An angle sensor is driven from the rear end of a motor shaft through a loose disc 0.76 mm thick. Design the driven half, which sits on the sensor's shaft. All distances run rearward from the motor shaft's end face.

The disc lies from 0.3 to 1.06 mm. It takes two opposite dogs, 4 mm wide, between 6 and 10 mm from the axis, and springs press on them with 7 N each. The motor shaft has two such dogs of its own at right angles to yours, 3.5 mm high, and 3 mm deep pockets to let yours run through. The sensor's shaft starts at 1.36 mm; it is 4.99 mm across with a flat 0.5 mm deep. The sensor's body starts at 7.5 mm, in a 46 mm bore.

The torque is 0.03 N m. The sensor is fitted blind, perhaps 5 degrees off. We make 2,000 a year.

Blind fitting sets the shape of the dogs. Mine are 3.5 mm high with parallel flanks for the first 1.4 mm, where the disc runs. Beyond that each flank slopes in by 1.2 mm, at 30 degrees to the axis. At 10 mm radius this finds a window up to 7 degrees off.

The body is 20 mm across and 5.6 mm long, and ends 0.5 mm short of the sensor. The motor's dogs come 2.1 mm into it, so it has two open notches, 3 mm deep and 8 mm wide, which leave 2 mm on each side of a dog.

The reamed 5 mm bore slides on the shaft with 0.01 mm play, and an M3 set screw, in line with one dog, bears on the flat. I turn the hub from 303 stainless bar, which cuts cleanly and does not rust, and mill dogs and notches from the same piece.

The part in build123d (millimetres):

```python
"""Coupling hub. z runs rearward from the body's front face, which lies 1.36 mm behind the motor shaft's end face; the dogs point to -z."""

from math import radians, tan
from build123d import *

SMALL_LEAD_IN = 0.3
SENSOR_BEARING = (5, 11, 5)
HUB_D, HUB_L, DOG_BORE, DOG_W, DOG_H, DOG_LEAD, DOG_SLOPE, DOG_ROOM_D, DOG_ROOM_DEEP = 20, 5.6, 12, 4, 3.5, 1.2, 30, 8, 3
DOG_R = (HUB_D + DOG_BORE) / 4
STANDING = (Align.CENTER, Align.CENTER, Align.MIN)


def outline(points, plane=Plane.XY):
    """A closed sketch through (x, y) or (x, y, corner radius)."""
    with BuildSketch(plane) as sketch:
        with BuildLine():
            Polyline([p[:2] for p in points], close=True)
        make_face()
        for x, y, *radius in points:
            if radius:
                fillet(sketch.vertices().sort_by_distance((x, y, 0))[0], radius[0])
    return sketch.sketch


def section(points):
    """A half section (radius, z) for a revolve about z."""
    return outline(points, Plane.XZ)


def ring_section(bore, outside, length, edge):
    """A plain ring with its four edges broken."""
    a, b = bore / 2, outside / 2
    return [(a, edge), (a + edge, 0), (b - edge, 0), (b, edge), (b, length - edge), (b - edge, length), (a + edge, length), (a, length - edge)]


def from_below(z):
    return Location((0, 0, z), (180, 0, 0))


DOG_RAMP = DOG_LEAD / tan(radians(DOG_SLOPE))


def dogs():
    """Two driving dogs on the x axis, standing on z = 0, with a lead-in on each flank."""
    flank = [(DOG_W / 2, 0), (DOG_W / 2, DOG_H - DOG_RAMP), (DOG_W / 2 - DOG_LEAD, DOG_H)]
    with BuildPart() as part:
        extrude(outline([*flank, *[(-y, z) for y, z in flank[::-1]]], Plane.YZ), amount=HUB_D, both=True)
        add(tube(DOG_BORE, HUB_D, DOG_H), mode=Mode.INTERSECT)
    return part.part


def tube(bore, outside, length):
    with BuildPart() as part:
        Cylinder(outside / 2, length, align=STANDING)
        Hole(bore / 2)
    return part.part


COUPLING_HUB = [(SENSOR_BEARING[0] / 2, 0), (HUB_D / 2, 0), *ring_section(SENSOR_BEARING[0], HUB_D, HUB_L, SMALL_LEAD_IN)[4:]]

with BuildPart() as part:
    revolve(section(COUPLING_HUB), Axis.Z)
    with Locations(from_below(0)):
        add(dogs())
    with BuildSketch():  # room for the shaft's dogs
        with PolarLocations(DOG_R + DOG_ROOM_D / 2, 2, 90):
            SlotOverall(2 * DOG_ROOM_D, DOG_ROOM_D)
    extrude(amount=DOG_ROOM_DEEP, mode=Mode.SUBTRACT)
    with Locations(Plane((HUB_D / 2, 0, HUB_L / 2), z_dir=(1, 0, 0))):
        Hole(3 / 2, HUB_D / 2)

result = part.part
```
